A servo motor's steel middle can run at about 100 °C, and people who reach for it must be warned from above and from both sides. Each of those three faces is a painted band 54 mm long along the shaft and more than 100 mm wide, made up of the edges of 0.5 mm sheets. The sign has the usual triangular form of a warning, has to stay on through oil mist and years of heating and cooling, and is needed 60,000 times a year.

The triangle is equilateral with 28 mm sides, measured before its corners are rounded. Pointing along the shaft it takes about 23 mm of the 54 mm band, so it stays on the steel and crosses neither joint to the castings.

It is die-cut from self-adhesive PET film, 0.2 mm thick. Film this thin follows the slightly uneven sheet edges, where a rigid plate would touch only the highest ones. PET also bears the 100 °C.

The corners are rounded 1.5 mm, because the sharp points of a triangle are the first to lift. The film is yellow, and the symbol is printed on afterwards. One shape serves all three faces.

The model, in build123d:

```python
"""Heat warning."""

from math import cos, radians, sin, sqrt
from build123d import *

LABEL_T = 0.2
WARNING_SIDE = 28


def polar(radius, angle):
    return radius * cos(radians(angle)), radius * sin(radians(angle))


def circle_of(diameter, count, first=0):
    return [polar(diameter / 2, first + 360 * k / count) for k in range(count)]


def outline(corners, plane=Plane.XY):
    """A polygon of (u, v) corners; a third number rounds that corner."""
    points = [corner[:2] for corner in corners]
    clockwise = sum(a[0] * b[1] - a[1] * b[0] for a, b in zip(points, points[1:] + points[:1])) < 0
    with BuildSketch(plane) as sketch:
        Polygon(*(points[::-1] if clockwise else points), align=None)
        for u, v, *radius in corners:
            if radius:
                fillet(sketch.vertices().sort_by_distance((u, v, 0))[0], radius[0])
    return sketch.sketch


WARNING_CORNERS = [(*point, 1.5) for point in circle_of(2 * WARNING_SIDE / sqrt(3), 3)]
corners = WARNING_CORNERS

with BuildPart() as label:
    extrude(outline(corners), LABEL_T, dir=(0, 0, 1))

result = label.part
```
